Pipe in a threading machine must not slip in the chuck, whichever way it is dragged, and this small part does the biting. It lies in a chuck jaw, in a round seat 10.1 mm across and 20 mm long, parallel to the pipe. The seat is open towards the pipe through a mouth 8.9 mm wide. Measured from the seat's axis, the pipe's surface is 4.6 mm in front. A 3 mm pin crosses behind, at mid-length, with its centre 5.3 mm from that axis; it must keep the part in place endways and let it rock 10 degrees each way. The drag on each is up to 3 kN, on steel pipe of 21.3 to 60.3 mm, with cutting oil and scale about. It wears and gets replaced. Production takes 4,500 a year.

Drag should tighten the grip, so the insert is a round bar that rolls slightly in its seat. It is 10 mm across, ground, and 19.8 mm long. Being wider than the 8.9 mm mouth, it can't drop out.

A groove of 2 mm radius runs along the front. Its two edges are the teeth: 4 mm apart, each a wedge of about 66 degrees, and both on the pipe at rest. When the pipe drags, the insert rocks and one edge digs deeper. The shape is symmetrical, so it works in both directions.

At the back a notch 3.4 mm wide straddles the 3 mm pin and holds the insert endways. Its floor is 3.2 mm from the axis, so the floor's ends meet the pin after 10 degrees.

The teeth must stay harder than scale and steel pipe. I use O1 tool steel, turned and milled soft, hardened to 58 HRC and then ground outside.

CAD program (OpenSCAD, mm):

```openscad
// Jaw insert. The groove's edges are its teeth. When the pipe drags, it rocks and one tooth bites deeper.

$fn = 96;

INSERT_D = 10;
INSERT_L = 20;
INSERT_GROOVE = 4;
INSERT_FLAT = 3.2;

INSERT_AT = [sqrt(pow(INSERT_D, 2) - pow(INSERT_GROOVE, 2)) / 2, 0];
INSERT_NOTCH = [16, 3.4];

module insert_blank(stock = 0) {
    r = (INSERT_D + stock) / 2;
    h = INSERT_L / 2 - 0.1;
    c = 0.3;
    rotate_extrude()
        polygon([
            [0, -h], [r - c, -h], [r, -h + c],
            [r, h - c], [r - c, h], [0, h]
        ]);
}

module groove() {
    translate([-INSERT_AT[0], 0, -INSERT_L / 2])
        cylinder(d = INSERT_GROOVE, h = INSERT_L);
}

module notch() {
    translate([INSERT_FLAT, -INSERT_NOTCH[0] / 2, -INSERT_NOTCH[1] / 2])
        cube([INSERT_D - INSERT_FLAT, INSERT_NOTCH[0], INSERT_NOTCH[1]]);
}

module insert() {
    difference() {
        insert_blank();
        groove();
        notch();
    }
}

insert();
```
